Design the fixed bottom plate of a hand-moved slide, which carries about 16 kg of precision stage ±20 mm along x. All positions count from the stage's centre on a flat iron deck. The deck has M5 threads at x ±95, y ±88. A post stands 107 mm in front of the centre. A clamp on the slide's front travels with it, 106 mm in front of the centre, and hangs down to 4 mm over the deck.

Two crossed-roller guides, 125 long, run along x at y ±55. Each pair of rails is 18 wide and 8 mm high. The outer rail of each is fixed, by five M3 screws from above, 25 mm apart at y ±60.5. The inner rails hang from the slide above, against a ceiling 16 mm over the deck. Elsewhere the slide passes 9 mm over the deck, except above the guides, where it leaves 16.5 mm out to y ±73. The guides must run parallel and without play. Clean room, 30 a year.

The guides decide this plate. An 8 mm guide under a ceiling at 16 mm puts their seats 8 mm above the deck, so that is the plate's thickness, with 1 mm left under the slide. The four M5 screws are countersunk because the slide passes over them.

The plate is 230 x 210 mm, milled from 6061 and anodised black. A lip 7 mm high stands outside each fixed rail. One is the datum. The other stands 0.3 mm off its rail and has five M3 set screws, which push the rail in and take out the play. Both seats and lips are cut in one set-up, so they are parallel as machined. Separate lips would have to be aligned.

Under the moving rails, a relief 0.5 mm deep keeps them off the plate. It is 175 mm long: the guide's 125, 20 of travel each way and 5 to spare at each end.

CAD program (CadQuery, mm):

```python
"""Scan base."""

import cadquery as cq

CLEARANCE = {3: 3.4, 4: 4.5, 5: 5.5, 6: 6.6, 8: 9}
ROLLER_H = 8
ROLLER_HALF = 9
ROLLER_HOLE = 5.5
ROLLER_PITCH = 25
LONG_ROLLER = 125
RAIL_RELIEF = 0.5
LIP_W, LIP_H, PRELOAD_GAP = 4.5, 7, 0.3
SCAN = 20
SCAN_BASE, SCAN_BASE_T = (115, 105), 8
SCAN_BASE_SCREWS = (95, 88)
SCAN_X_TRACK = 55

TOP = (0, 0, SCAN_BASE_T)
ROLLER_SCREWS = LONG_ROLLER // ROLLER_PITCH
LIP_OUTSIDE = SCAN_X_TRACK + ROLLER_HALF + LIP_W


def lip(y0, y1):
    """A lip on the plate between two limits in Y."""
    return (
        cq.Workplane("XY", origin=TOP)
        .center(0, (y0 + y1) / 2)
        .rect(LONG_ROLLER, y1 - y0)
        .extrude(LIP_H)
    )


# Plate with countersunk screw holes and threads for the fixed rails
plate = (
    cq.Workplane("XY")
    .box(2 * SCAN_BASE[0], 2 * SCAN_BASE[1], SCAN_BASE_T, centered=(True, True, False))
    .edges("|Z")
    .fillet(2)
    .faces(">Z")
    .workplane(origin=TOP)
    .rarray(2 * SCAN_BASE_SCREWS[0], 2 * SCAN_BASE_SCREWS[1], 2, 2)
    .cskHole(CLEARANCE[5], 2 * 1.12 * 5, 90)
    .faces(">Z")
    .workplane(origin=TOP)
    .rarray(ROLLER_PITCH, 2 * (SCAN_X_TRACK + ROLLER_HOLE), ROLLER_SCREWS, 2)
    .hole(3)
)

# Relief under the moving rails
relief_in, relief_out = SCAN_X_TRACK - ROLLER_HALF - 1, SCAN_X_TRACK + 0.5
relief = (
    cq.Workplane("XY", origin=TOP)
    .rarray(1, relief_in + relief_out, 1, 2)
    .rect(2 * (LONG_ROLLER / 2 + SCAN + 5), relief_out - relief_in)
    .extrude(-RAIL_RELIEF)
    .edges("|Z")
    .fillet(4.5)
)

# A datum lip and a preload lip, the latter with holes for the set screws
datum_lip = lip(-LIP_OUTSIDE, -SCAN_X_TRACK - ROLLER_HALF)
preload_lip = lip(SCAN_X_TRACK + ROLLER_HALF + PRELOAD_GAP, LIP_OUTSIDE)
preload_holes = (
    cq.Workplane("XZ", origin=(0, LIP_OUTSIDE, SCAN_BASE_T + ROLLER_H / 2))
    .rarray(ROLLER_PITCH, 1, ROLLER_SCREWS, 1)
    .circle(3 / 2)
    .extrude(LIP_W)
)

result = plate.cut(relief).union(datum_lip).union(preload_lip.cut(preload_holes))
```
